This is the weatherproof upper housing of a robot's camera head; 200 a year. Datum: the centre of its lower front edge, on the rim plane.
- Below: a tray 204 wide and 283 long with a foam gasket. M4 screws come up 86 either side, 36 and 246 behind.
- Inside: two cameras, 40 either side, lens axes 58 up, tops 92 up.
- Front: leans forwards 7°, so its top overhangs. It takes two round panes, 62 × 3, before the lenses, a 2 mm black mask flush round them, and a wiper spindle of 10, 19 up.
- Sides: a lamp housing on each flat flank, 102 from the centre, with M4 screws 118 and 178 behind, 32 and 66 up, and an 8 mm cable hole 142 behind, 49 up.
- A microphone behind a vent membrane, which keeps the rain out, listens through the right flank, 48 behind and 18 up.
- A sunshade is screwed to the upper edges with four M4, 45 and 271 behind, square to its sides, which slope at 65°.
- The lamp housings, the wiper's bush and all screws through the walls are bedded in sealant.
- The head tilts from 30° down to 90° up.
- Rain, sun, knocks, shocks of 3 g.

The shell is deep, closed on five sides and curved, and it must hold panes and screws. Milled from solid, most of the block would become chips; a die would cost too much for 200 a year. So it is sand cast in A356 round a core, and only the seats are machined.

Walls are 4, which sand casting fills reliably. The face is 11 thick, because the seats are cut into it: an oval recess 6 deep in the middle for the mask, then pockets to 7 for the panes. That leaves at least 4 of metal behind the glass, with openings of 56. As the face is crowned, the recess is only 1.3 deep at its ends, and the flat mask stands 0.7 proud there.

The roof is crowned and falls 2° to the rear, so water runs away from the panes while the head is level or looks up. When it looks down by more than 2°, the roof drains forwards, and only the sunshade keeps the rain off it. Its shoulders are rounded to 30 and take the sunshade's screws.

At the rim, four bosses 8 high carry the tray's threads, and the rim is ground flat for the gasket. The microphone gets nine 2 mm holes.

The model, in build123d:

```python
"""Head shell.

x runs across, -y is forward and z is up; the right flank is at -x. The origin is the head's tilt axis,
138 behind and 86 below the datum, which lies at (0, -138, 86). The hood is the sunshade, and the pods are the lamp housings.
"""

from functools import cache
from math import acos, cos, degrees, radians, sin
from build123d import *

ADD, CUT, KEEP = Mode.ADD, Mode.SUBTRACT, Mode.INTERSECT
X, Y, Z = Vector(1, 0, 0), Vector(0, 1, 0), Vector(0, 0, 1)
SIDES = (-1, 1)


def grid(us, vs):
    return [(u, v) for u in us for v in vs]


def both(u):
    return (-u, u)


def polar(radius, angle):
    return (radius * cos(radians(angle)), radius * sin(radians(angle)))


HEAD_Z = 86
HEAD_TOP = 203
HEAD_HALF, HEAD_CROWN, HEAD_SHOULDER, HEAD_WALL, ROOF_FALL = 102, 330, 30, 4, 2
FACE_Y, FACE_LEAN, END_CROWN, FACE_WALL, FACE_EDGE = -138, 7, 700, 11, 11
BACK_Y, BACK_Z, BACK_ROUND, BACK_EDGE = 165, 152, 120, 22
WINDOW_W, WINDOW_H, WINDOW_UP, WINDOW_DEPTH, MASK_T = 162, 92, 56, 6, 2
LENS_X, LENS_UP, LENS_D, LENS_T = 40, 58, 62, 3
WIPER_UP = 19
WIPER_HOLE = 10.2
POD_Z = 135
POD_FLAT = 28
POD_Y = (-56, 66)
POD_SCREWS = grid((36, 96), both(17))
HOOD_SLOPE = 65
HOOD_SCREW_Y = (46, 272)
TRAY_SCREWS = grid(both(86), (-102, 108))
MIC_HOLES, MIC_D = grid(range(-100, -75, 5), [104]) + grid((-97.5, -92.5, -87.5, -82.5), [100]), 2
CLEAR = {3: 3.4, 4: 4.5, 5: 5.5, 6: 6.6, 8: 9}


def outline(corners):
    """A sketch through corners (u, v) or (u, v, radius)."""
    with BuildSketch() as sketch:
        Polygon(*[c[:2] for c in corners], align=None)
        for u, v, radius in (c for c in corners if len(c) > 2):
            fillet(sketch.vertices().sort_by_distance((u, v, 0))[0], radius)
    return sketch.sketch


def rect(u0, u1, v0, v1, radius=0):
    with BuildSketch() as sketch:
        with Locations(((u0 + u1) / 2, (v0 + v1) / 2)):
            Rectangle(abs(u1 - u0), abs(v1 - v0))
        if radius:
            fillet(sketch.vertices(), radius)
    return sketch.sketch


def discs(d, centres=((0, 0),)):
    with BuildSketch() as sketch:
        with Locations(*centres):
            Circle(d / 2)
    return sketch.sketch


def slot(length, width, centre=(0, 0), angle=0):
    with BuildSketch() as sketch:
        with Locations(centre):
            SlotOverall(length, width, rotation=angle)
    return sketch.sketch


def inset(corners, by, least=1):
    """Anticlockwise corners moved inwards, each radius about its old centre."""
    moved = []
    for before, corner, after in zip(corners[-1:] + corners[:-1], corners, corners[1:] + corners[:1]):
        a, b = ((Vector(q[:2]) - Vector(p[:2])).normalized() for p, q in ((before, corner), (corner, after)))
        point = Vector(corner[:2]) + Z.cross(a + b) * (by / (1 + a.dot(b)))
        radius = [max(r - by if a.cross(b).Z > 0 else r + by, least) for r in corner[2:]]
        moved.append((point.X, point.Y, *radius))
    return moved


def on_plane(plane, sketch, start, end, mode=ADD, taper=0):
    """Extrudes a sketch between two heights over a plane."""
    return extrude(plane.offset(start) * sketch, amount=end - start, dir=plane.z_dir, taper=taper, mode=mode)


def along_x(sketch, start, end, mode=ADD):
    """The sketch is drawn in y and z."""
    return on_plane(Plane.YZ, sketch, start, end, mode)


def along_z(sketch, start, end, mode=ADD, taper=0):
    return on_plane(Plane.XY, sketch, start, end, mode, taper)


def facing(point, way=Z, x_dir=None):
    """A place whose z points the given way."""
    way = Vector(way)
    return Plane(point, x_dir=x_dir or (Y if abs(way.X) > 0.5 else X), z_dir=way).location


def holes(places, d, depth, lead=1):
    """Drills into the face at each place."""
    with Locations(*[place * Pos(0, 0, (lead - depth) / 2) for place in places]):
        Cylinder(d / 2, depth + lead, mode=CUT)


def level(points, z, way=Z):
    return [facing((x, y, z), way) for x, y in points]


def flank(points, x, way=None):
    return [facing((x, y, z), way or X * (1 if x > 0 else -1)) for y, z in points]


def within(frames, places):
    return [frame * place for frame in frames for place in places]


FACE = Plane(facing((0, FACE_Y, HEAD_Z), (0, *polar(1, 180 + FACE_LEAN))))  # u across, v up the face
ROOF = Pos(0, FACE_Y, HEAD_TOP) * Rot(-ROOF_FALL, 0, 0)  # on the roof's crown, y along it
SHOULDER_ANGLE = 90 - degrees(acos((HEAD_HALF - HEAD_SHOULDER) / (HEAD_CROWN - HEAD_SHOULDER)))
SHOULDER = Vector(polar(HEAD_CROWN - HEAD_SHOULDER, 90 - SHOULDER_ANGLE)) - Y * HEAD_CROWN
PODS = [facing((side * (HEAD_HALF + POD_FLAT), POD_Y[0], POD_Z), -Y, X * side) for side in SIDES]
POD_PORT = 60


def hood_screws(lift):
    """Square to the hood's skirts, so far above the shell's shoulders."""
    way = Vector(polar(1, 90 - HOOD_SLOPE))
    spot = SHOULDER + way * (HEAD_SHOULDER + lift)
    return [facing((side * spot.X, y, spot.Y), (side * way.X, 0, way.Y)) for side in SIDES for y in HOOD_SCREW_Y]


def pod_screws(x):
    return [facing((x, y, -back), -X) for back, y in POD_SCREWS]


@cache
def head_form(by):
    """Upright flanks under a crowned roof that falls to the rear, between two crowned ends."""
    with BuildSketch() as section:
        with Locations((0, -HEAD_CROWN)):
            Circle(HEAD_CROWN - by)
        add(rect(*both(HEAD_HALF - by), -130, 10), mode=KEEP)
        fillet(section.vertices().group_by(Axis.Y)[-1], HEAD_SHOULDER - by)
    with BuildPart() as form:
        on_plane(Plane(ROOF * Plane.XZ.location), section.sketch, -350, 50)
        on_plane(Plane(FACE.location * facing((0, 0, -END_CROWN), Y)), discs(2 * (END_CROWN - (FACE_WALL if by else 0))), *both(250), KEEP)
        back = Pos(0, BACK_Y - END_CROWN, BACK_Z) * Rot(0, 0, 60)
        revolve(back * (Plane.XZ * slot(800 - 2 * by, 2 * (BACK_ROUND - by), (END_CROWN - 400, 0)) & Plane.XZ * rect(200, 900, -200, 200)), Axis(back.position, Z), 60, mode=KEEP)
        for end, radius in ((0, FACE_EDGE), (-1, BACK_EDGE)):
            fillet([e for e in form.faces().sort_by(Axis.Y)[end].edges() if e.center().Z > HEAD_Z], radius - by)
    return form.part


@cache
def head_room():
    with BuildPart() as room:
        add(head_form(HEAD_WALL))
        for x, y in TRAY_SCREWS:
            along_z(slot(34, 14, (x * (1 + 10 / abs(x)), y)), 0, HEAD_Z + 8, CUT)
    return room.part


def window_outline(by=0):
    """An oval, with a peak rising to the wiper's spindle."""
    with BuildSketch() as window:
        add(slot(WINDOW_W - 2 * by, WINDOW_H - 2 * by, (0, WINDOW_UP)))
        add(outline(inset([(-23, 0), (23, 0), (0, 43, 5)], -by)), mode=CUT)
        fillet([v for v in window.vertices() if v.Y < 14 and abs(v.X) < 25], 6 - by)
    return window.sketch


lenses = grid(both(LENS_X), [LENS_UP])
with BuildPart() as shell:
    add(head_form(0))
    along_z(rect(*both(200), *both(200)), 0, HEAD_Z, CUT)
    add(head_room(), mode=CUT)
    on_plane(FACE, window_outline(), -WINDOW_DEPTH, 1, CUT)
    on_plane(FACE, discs(LENS_D + 0.4, lenses), MASK_T - WINDOW_DEPTH - LENS_T, 0, CUT)
    on_plane(FACE, discs(LENS_D - 6, lenses), -FACE_WALL - 4, 0, CUT)
    on_plane(FACE, discs(WIPER_HOLE, [(0, WIPER_UP)]), -FACE_WALL - 1, 1, CUT)
    holes(level(TRAY_SCREWS, HEAD_Z, -Z), 4, 9)
    holes(within([ROOF], hood_screws(0)), 4, HEAD_WALL + 1)
    holes(within(PODS, pod_screws(-POD_FLAT - HEAD_WALL)), CLEAR[4], HEAD_WALL + 1)
    along_x(discs(8, [(POD_Y[0] + POD_PORT, POD_Z)]), *both(HEAD_HALF), CUT)
    holes(flank(MIC_HOLES, -HEAD_HALF), MIC_D, HEAD_WALL + 1)

result = shell.part
```
